We need the left hand of a reception robot, left as seen from the front, so it has the shape of a right hand: a dark glove with its fingers forward, its thumb up and some trim on its back, which faces outward. It doesn't move, but visitors will lean on it. Allow 150 N straight down at the fingertips.

It joins the forearm's flat, upright front face. Take the wrist's centre on that face as the datum. The forearm's face is 2 mm thick and has a hole there, 22 mm in diameter and open behind. A rim stands 4 mm forward round the joint. Inside it is 50 mm wide, with its middle 4 mm outboard of the wrist, and it runs from 45 mm below to 41 mm above. The hand is glued in place. In front there is free space for 150 mm, but from about 60 mm forward the screen's bezel stands beside the hand, 25 mm inboard of the wrist's centre.

Indoors, wiped daily. 100 a year.

A hand has undercuts between fingers, thumb and palm, so at 100 a year I print it in PA12 and paint it black. PA12 is tough enough to be leaned on.

The palm starts 38 x 68 mm, which fits inside the forearm's rim. A spigot of 21.8 mm diameter and 10 mm length centres it in the hole. 150 N at 108 mm makes 16 N m at the wrist. Spread over the palm's tall end face, that stays under about 1 MPa in the glue. The forearm's 2 mm face is too thin for it, though: the palm's bottom edge pushes with about 16,200 / 68 = 240 N, 11 mm from the forearm's wall, and 240 N x 11 mm / 2 on a strip 30 mm wide gives about 66 MPa, more than PA12's 48. So I ask the forearm's designer to make that face 4 mm thick, from the hole right out to the forearm's walls, which brings it down to about 17 MPa. The extra 2 mm go on the inside, so the hand's seat stays where it is, and the 10 mm spigot still reaches through the hole with 6 mm to spare.

The four fingers are 17 mm thick at a pitch of 16, so they merge and support each other. If one carries everything, 150 N x 42 mm beyond the palm gives 13 MPa.

The palm is hollow with 3 mm walls to save material, and a 16 mm bore through the spigot lets loose powder out. A rib near the wrist and a row of four studs, each 2 mm proud, dress the back.

The part in FreeCAD (millimetres):

```python
"""Left hand, as seen from the front: the right one, mirrored.

The origin is the robot's, not the wrist's: the wrist's centre lies at (-228, -165, 1010), with z up and the fingers toward -y.
"""

import math
import FreeCAD as App
import Part
from FreeCAD import Vector

PALM = [(0, 19, -34, 34, 3), (25, 20, -37, 37, 3), (50, 17, -36, 36, 3), (66, 12, -33, 33, 3)]
WALL = 3
HAND_AT, WRIST_D, FINGER_D, FINGER_PITCH = (228, -165, 1010), 22, 17, 16
HAND_RIB = (4, 9, 2)
HAND_STUD = (20, 9, 2)
UP = Vector(0, 0, 1)
FORWARD = Vector(0, -1, 0)
BACK = Vector(0, 1, 0)
RIGHT = Vector(1, 0, 0)


def sin(degrees):
    return math.sin(math.radians(degrees))


def cos(degrees):
    return math.cos(math.radians(degrees))


def blend(rows, at):
    """The row at this place, on a curve through the rows that never overshoots them."""
    rates = [[(v - u) / (b[0] - a[0]) for u, v in zip(a, b)] for a, b in zip(rows, rows[1:])]
    slopes = [rates[0], *([2 * p * q / (p + q) if p * q > 0 else 0 for p, q in zip(a, b)] for a, b in zip(rates, rates[1:])), rates[-1]]
    if not rows[0][0] < at < rows[-1][0]:
        end = 0 if at <= rows[0][0] else -1
        return [v + s * (at - rows[end][0]) for v, s in zip(rows[end], slopes[end])]
    k = max(i for i, r in enumerate(rows) if r[0] <= at)
    h = rows[k + 1][0] - rows[k][0]
    t = (at - rows[k][0]) / h
    return [(1 + 2 * t) * (1 - t) ** 2 * a + t * (1 - t) ** 2 * h * p + t * t * (3 - 2 * t) * b + t * t * (t - 1) * h * q
            for a, b, p, q in zip(rows[k], rows[k + 1], slopes[k], slopes[k + 1])]


def rim(row, angle, middle=0):
    """The point of a row's outline at an angle from the front; the outline is widest at middle."""
    z, half, front, back, n = row
    r = (abs(sin(angle)) ** n + abs(cos(angle)) ** n) ** (-1 / n)
    return Vector(half * sin(angle) * r, middle + (front - middle if cos(angle) > 0 else middle - back) * cos(angle) * r, z)


def lofted(rings, seam=1):
    """A solid through closed curves, with its seam at this point of each ring, counted from 1."""
    wires = []
    for ring in rings:
        curve = Part.BSplineCurve()
        curve.interpolate(Points=ring, PeriodicFlag=True, Parameters=[float(k) for k in range(len(ring) + 1)])
        if seam > 1:
            curve.setOrigin(seam)
        wires.append(Part.Wire([curve.toShape()]))
    return Part.makeLoft(wires, True, False, False, 8)


def stations(rows, count):
    """Rows at even steps along the curve through the given ones."""
    run = [(0, *rows[0])]
    for a, b in zip(rows, rows[1:]):
        step = math.hypot(b[0] - a[0], max(abs(v - u) for u, v in zip(a[1:4], b[1:4])))
        run.append((run[-1][0] + step, *b))
    return [blend(run, run[-1][0] * k / (count - 1))[1:] for k in range(count)]


def shrink(value, start, end, wall):
    """Where a value lies when both ends of its span are drawn in by wall."""
    return value + wall * (start + end - 2 * value) / (end - start)


def limb_ring(row, rows, wall):
    """The outline of one station, drawn in by wall where the limb is widest."""
    half, low, high = max(r[1] for r in rows), min(r[2] for r in rows), max(r[3] for r in rows)
    row = 0, shrink(row[1], -half, half, wall), shrink(row[2], low, high, wall), shrink(row[3], low, high, wall), row[4]
    return [rim(row, 15 + 11.25 * j, (row[2] + row[3]) / 2) for j in range(32)]


def grown_ring(row, grow):
    """The outline of a limb's row, so much larger all round."""
    row = 0, row[1] + grow, row[2] - grow, row[3] + grow, row[4]
    return limb_ring(row, [row], 0)


def smooth(rows, plane, wall=0, count=20):
    """A limb lofted through its rows along the plane's z; with a wall, the room inside it."""
    return lofted([[plane.multVec(p + UP * shrink(row[0], rows[0][0], rows[-1][0], wall)) for p in limb_ring(row, rows, wall)]
                   for row in stations(rows, count)])


def rod(start, run, diameter, seam):
    """A cylinder from start along run, with its seam on the side of the seam vector."""
    shape = Part.makeCylinder(diameter / 2, run.Length)
    shape.Placement = App.Placement(start, App.Rotation(seam, run.cross(seam), run, "ZXY"))
    return shape


def circles(shape):
    return [e for e in shape.Edges if isinstance(e.Curve, Part.Circle)]


def finger(start, end, seam):
    digit = rod(start, end - start, FINGER_D, seam)
    return digit.makeFillet(FINGER_D / 2 - 1, circles(digit))


def pin(start, diameter, length, lead, seam):
    stud = rod(start, RIGHT * length, diameter, seam)
    return stud.makeChamfer(lead, circles(stud))


def make_right_hand():
    wrist = Vector(*HAND_AT)
    plane = App.Placement(wrist, App.Rotation(RIGHT, UP, FORWARD, "ZXY"))
    along, half, _, top, n = blend(PALM, HAND_STUD[0])
    hand = smooth(PALM, plane, 0, 6)
    for k, reach in enumerate((94, 104, 108, 102)):
        rise = FINGER_PITCH * (k - 1.5)
        inward = Vector(0, 0, -rise)  # seams face the middle of the hand
        hand = hand.fuse(finger(wrist + Vector(2, -44, rise), wrist + Vector(-14, -reach, rise), inward))
        # a row of studs across the back of the hand
        length = half * (1 - abs(rise / top) ** n) ** (1 / n) + HAND_STUD[2]
        hand = hand.fuse(pin(wrist + Vector(0, -along, rise), HAND_STUD[1], length, 1, inward))

    ring = grown_ring(blend(PALM, HAND_RIB[1]), HAND_RIB[2])
    rib = lofted([[plane.multVec(p + UP * z) for p in ring] for z in HAND_RIB[:2]], 24)
    rib = rib.common(Part.makeBox(100, 100, 200, wrist + Vector(5, -50, -100)))
    hand = hand.fuse(rib)
    hand = hand.fuse(finger(wrist + Vector(0, -8, 26), wrist + Vector(-5, -60, 47), Vector(0, 0, -1)))  # thumb
    hand = hand.fuse(Part.makeCylinder(WRIST_D / 2 - 0.1, 10, wrist, BACK))
    hand = hand.cut(smooth(PALM, plane, WALL, 6))
    hand = hand.cut(Part.makeCylinder(16 / 2, 20, wrist + Vector(0, 10, 0), FORWARD))
    return hand.removeSplitter()


piece = make_right_hand()

result = piece.mirror(Vector(0, 0, 0), RIGHT)
Part.show(result)
```
